Height sensors tell a pallet lift where to slow and stop. Each needs a mount that can be set in height on site.

The datum is the centre line of an upright aluminium strip, 45 wide, on a post:
- Two M6 holes in the strip, side by side at ±11, hold the mount.
- The sensor is an M18 barrel held by two thin nuts, 24 across flats. Its axis is square to the strip's face and 90 to one side, where a metal vane passes.
- Adjustment: at least 5 up and 5 down.
- The nearest other mount on the strip is 48 high and centred 60 away.
- It must stand a knock of 200 N at the sensor.
- Indoor, dusty.

Needed: 180 a year.

A flat plate is enough, since the sensor points square to the strip. It measures 130 × 48 × 6 and reaches from 20 behind the strip's centre line to 110 beyond it, so the nuts bear fully round the 18.5 hole.

Height is set by two upright slots, 22 × 6.6, which let it move 7.7 either way. At 48 high it stands 12 from its neighbour, and still 4 when it is moved fully toward it.

A 200 N knock acts 67 from the strip's edge: 13.5 N m on a section 48 × 6 gives 47 MPa, so S235 does not bend out of adjustment.

Laser cutting makes outline, slots and hole in one pass. Tumbling takes off the edges, and blackening protects it without a paint layer under the screw heads.

CAD program (OpenSCAD, mm):

```openscad
// Sensor tab.

$fn = 96;
eps = 0.01;

CLEAR_M6 = 6.6;  // ISO 273, medium

POST_X = 725;
TAB_T = 6;
TAB_BACK = 20;
TAB_SCREW = 11;
TAB_SLOT = 22;
TAB_R = 4;
SENSOR_X = 815;
SENSOR_D = 18;
SENSOR_TAB = [130, 48];


module rectangle_rounded(length, height, r) {
    offset(r = r)
        square([length - 2 * r, height - 2 * r], center = true);
}


module slot(length, d) {
    hull()
        for (y = [-1, 1])
            translate([0, y * (length - d) / 2])
                circle(d = d);
}


// Reaches along x from the middle of the sensor strip; its slots set the switching height.
module tab(length, height) {
    linear_extrude(height = TAB_T, center = true)
        difference() {
            translate([length / 2 - TAB_BACK, 0])
                rectangle_rounded(length, height, TAB_R);
            for (x = [-TAB_SCREW, TAB_SCREW])
                translate([x, 0])
                    slot(TAB_SLOT, CLEAR_M6);
        }
}


difference() {
    tab(SENSOR_TAB[0], SENSOR_TAB[1]);
    translate([SENSOR_X - POST_X, 0, 0])
        cylinder(d = SENSOR_D + 0.5, h = TAB_T + 2 * eps, center = true);
}
```
